Needed: the finger lever that holds and frees the missile of a toy launcher. Datum: the barrel's axis, x outwards from it, and y inwards from the muzzle, in mm.

1. Missile: a 4.2 mm shaft, pushed toward the muzzle with 4 N. Its notch has a floor at x 1.4, from y 10 to 11.94, and a rear flank raked to y 11.7 at the surface.
2. Launcher: a slot 4.84 wide, y 9.3 to 31.4, with its floor at x 3.2. Between y 9.3 and 12.1 it is open down to the missile.
3. Pivot: a fixed grooved pin across the slot at x 5, y 20, 1.6 over its crests.
4. Return spring: 3 mm across, standing on the floor at y 27.3, 3.1 long when fitted.
5. It must fire below 5 N and survive 30 N from a finger.
6. The same piece serves left and right launchers. 200,000 a year.

The finger presses behind the pivot and the tooth lifts in front of it, so this is a rocker. Acetal slides well on pin and missile. It is 4.6 mm wide and symmetrical about its middle, so it can be turned over for the other launcher.

The tooth is 2.4 mm wide, about 8 mm ahead of the pivot. Its rear face is raked like the notch, so the missile's push passes within 1 mm of the pivot and hardly turns the lever. The return spring keeps the tooth in. A swing of 7.5 degrees lifts it 8.1 × sin 7.5° = 1.1 mm, enough to leave a notch 0.7 mm deep.

The underside slopes up toward the back. After that swing its heel lands on the slot's floor, and a hard push goes into the launcher and not into the tooth.

The spring sits in a blind 3.2 mm pocket, with 0.9 mm of plastic over it. A side pin in the mould forms it; all else opens from the middle. A 3.4 mm boss strengthens the lever round its 1.75 mm bore.

The model, in FreeCAD:

```python
"""Trigger."""

import FreeCAD as App
import Part
from FreeCAD import Vector

DOWEL_CREST = 1.6
TRIGGER_PIVOT = (5, 20)
TRIGGER_HALF = 2.3
TRIGGER_FLOOR = 3.2
TRIGGER_TOOTH, TOOTH_HALF = [(1.45, 11.9), (1.45, 11.1), (2.3, 10), (2.3, 11.6)], 1.2  # raked like the notch
TRIGGER_PLAN = [(2.3, 11.6), (2.3, 10), (5.4, 10), (5.4, 15), (5.8, 15.4), (6.8, 19), (6.8, 23), (7.2, 23.8), (7.2, 31, 0.5), (4.62, 31),
                (3.9, 21), (TRIGGER_FLOOR, 13), (TRIGGER_FLOOR, 11.6)]
TRIGGER_SPRING_Y = 27.3
TRIGGER_SPRING = dict(wire=0.3, outer=3, active_coils=3, free_length=4.6, fitted_length=3.1, ends="closed")  # it fires at 3 to 4 N


def prism(outline, start, end):
    """An extrusion from start to end along z of a polygon with its rounded corners."""
    points = [Vector(corner[0], corner[1], start) for corner in outline]
    solid = Part.Face(Part.makePolygon(points + points[:1])).extrude(Vector(0, 0, end - start))
    for u, v, radius in (corner for corner in outline if len(corner) > 2):
        middle = Vector(u, v, (start + end) / 2)
        solid = solid.makeFillet(radius, [e for e in solid.Edges if e.CenterOfMass.distanceToPoint(middle) < 1e-4])
    return solid


body = prism(TRIGGER_PLAN, -TRIGGER_HALF, TRIGGER_HALF)
tooth = prism(TRIGGER_TOOTH, -TOOTH_HALF, TOOTH_HALF)
boss = Part.makeCylinder(3.4 / 2, 2 * TRIGGER_HALF, Vector(*TRIGGER_PIVOT, -TRIGGER_HALF))
part = body.fuse([tooth, boss]).removeSplitter()

pivot_hole = Part.makeCylinder((DOWEL_CREST + 0.15) / 2, 6, Vector(*TRIGGER_PIVOT, -3))
spring_hole = Part.makeCylinder((TRIGGER_SPRING["outer"] + 0.2) / 2, TRIGGER_SPRING["fitted_length"],
                                Vector(TRIGGER_FLOOR, TRIGGER_SPRING_Y, 0), Vector(1, 0, 0))
part = part.cut([pivot_hole, spring_hole])

result = part.removeSplitter()
Part.show(result)
```
